- Carries the right arm's shoulder out to the side of a floating robot's box.
- Datum: the box's middle, the front panel's face and the table top; x right as seen from in front of the robot, y forward, z up.
- Front panel, ending at x = 100: M4 threads at x = 66 and, in the post behind the panel, at x = 87, each at z = 37 and 50; fixed 3 mm dowels at x = 61.5 and 95.5, z = 43.5.
- Shoulder block: 40 wide, 18 deep, 25 high, centred at x = 190. Its back stands at y = 3, with M4 threads at x = 180 and 200, z = 42. A 3 mm chamfer on its upper back edge leaves room for a root radius. Its top must be held level at z = 58.
- Joint channel: 40 wide, starts at y = 21 in front of the block and rises to z = 76.
- Load at the shoulder axis (x = 190, y = 68): 3.5 N m about the vertical and 15 N level.
- Tracking cameras look on, so no glare.
- Two a year.

Stock angle, 40 × 30 × 3 mm in 6061, has both faces that the job needs. The 30 mm leg lies on the panel and fills the 3 mm behind the block. The 40 mm flange on top gives depth against the level load, and its underside at z = 58 is the stop that levels the block.

The piece runs from x = 57 to 210. Four 4.5 mm holes take the panel screws and two more the block's. One dowel fits a 3.02 mm hole and the other a slot 0.6 mm longer than wide, so the 34 mm pitch needn't match exactly.

The joint channel rises past the flange. From x = 165 outward the flange is therefore milled back to 20.5 mm, 0.5 mm short of the channel and 5 mm clear beside it. A 4 mm radius rounds the notch's inner corner. Inboard of it the full flange carries the overhang. Paint keeps the top from glinting.

The part in FreeCAD (millimetres):

```python
"""Right outrigger. An angle: its leg lies on the front panel, its flange is cut back for the shoulder. Here forward is -y, and z = 0 is the leg's lower edge, 31 above the table top."""

import FreeCAD as App
import Part
from FreeCAD import Vector

SHOULDER_X = 190
CLEAR = {2.5: 2.9, 3: 3.4, 4: 4.5, 5: 5.5}
DOWEL_MOUTH = 3.6
DOWEL_SLIP = 3.02
DOWEL_SLOT = 0.6  # this part's second dowel hole is so much longer than wide, toward the first: its pitch and the dowels' may differ by 0.3
BOX_W = 200
PANEL_T = 3
FRAME_W = BOX_W - 2 * PANEL_T
POST = 20
POST_X = (FRAME_W - POST) / 2
PANEL_SCREW_Z = (37, 108)
OUTRIGGER_IN, OUTRIGGER_Z, OUTRIGGER_W, OUTRIGGER_H, OUTRIGGER_T = 57, 31, 40, 30, 3  # angle 40 x 30 x 3
OUTRIGGER_SCREW_X, OUTRIGGER_SCREW_Z = (66, POST_X), (PANEL_SCREW_Z[0], 50)
OUTRIGGER_DOWEL_X, OUTRIGGER_DOWEL_Z = (61.5, 95.5), 43.5
BLOCK_T = 18
BLOCK_SCREW = 10
BLOCK_SCREW_Z = 42
NOTCH_PLAY = 5
NOTCH_R = 4
JOINT_W = 40
AHEAD = Vector(0, -1, 0)
BOTH = (-1, 1)


def slip_holes(pair, way, through):
    """For two dowels that stand in the mate: the hole locates, the slot only clocks."""
    hole, slot = pair
    r = DOWEL_SLIP / 2
    along = (slot - hole).normalize()
    across = along.cross(way)
    a = slot - along * (DOWEL_SLOT / 2)
    b = slot + along * (DOWEL_SLOT / 2)
    outline = Part.Wire([
        Part.LineSegment(a + across * r, b + across * r).toShape(),
        Part.Arc(b + across * r, b + along * r, b - across * r).toShape(),
        Part.LineSegment(b - across * r, a - across * r).toShape(),
        Part.Arc(a - across * r, a - along * r, a + across * r).toShape(),
    ])
    return [Part.makeCylinder(r, through, hole, way), Part.Face(outline).extrude(way * through)]


OUTRIGGER_OUT, OUTRIGGER_NOTCH = SHOULDER_X + JOINT_W / 2, SHOULDER_X - JOINT_W / 2 - NOTCH_PLAY
OUTRIGGER_SCREWS = [(x, z) for x in OUTRIGGER_SCREW_X for z in OUTRIGGER_SCREW_Z]
BLOCK_SCREWS = [(SHOULDER_X + u * BLOCK_SCREW, BLOCK_SCREW_Z) for u in BOTH]

length = OUTRIGGER_OUT - OUTRIGGER_IN
leg = Part.makeBox(length, OUTRIGGER_T, OUTRIGGER_H, Vector(OUTRIGGER_IN, -OUTRIGGER_T, 0))
flange = Part.makeBox(length, OUTRIGGER_W, OUTRIGGER_T, Vector(OUTRIGGER_IN, -OUTRIGGER_W, OUTRIGGER_H - OUTRIGGER_T))
angle = leg.fuse(flange).removeSplitter()

notch_y = -OUTRIGGER_T - BLOCK_T + 0.5
notch = Part.makeBox(2 * JOINT_W, OUTRIGGER_W, OUTRIGGER_H, Vector(OUTRIGGER_NOTCH, notch_y - OUTRIGGER_W, 0))
notch = notch.makeFillet(NOTCH_R, [e for e in notch.Edges if e.BoundBox.ZLength > OUTRIGGER_H / 2])
angle = angle.cut(notch)

screws = [Part.makeCylinder(CLEAR[4] / 2, OUTRIGGER_T, Vector(x, 0, z - OUTRIGGER_Z), AHEAD) for x, z in OUTRIGGER_SCREWS + BLOCK_SCREWS]
dowels = [Vector(x, 0, OUTRIGGER_DOWEL_Z - OUTRIGGER_Z) for x in OUTRIGGER_DOWEL_X]
for hole in screws + slip_holes(dowels, AHEAD, OUTRIGGER_T):
    angle = angle.cut(hole)

# the dowel holes' mouths, on the leg's back
mouths = [
    e for e in angle.Edges
    if abs(e.CenterOfMass.y) < 0.01 and any(e.CenterOfMass.distanceToPoint(p) < DOWEL_MOUTH / 2 for p in dowels)
]
result = angle.makeChamfer((DOWEL_MOUTH - DOWEL_SLIP) / 2, mouths)
Part.show(result)
```
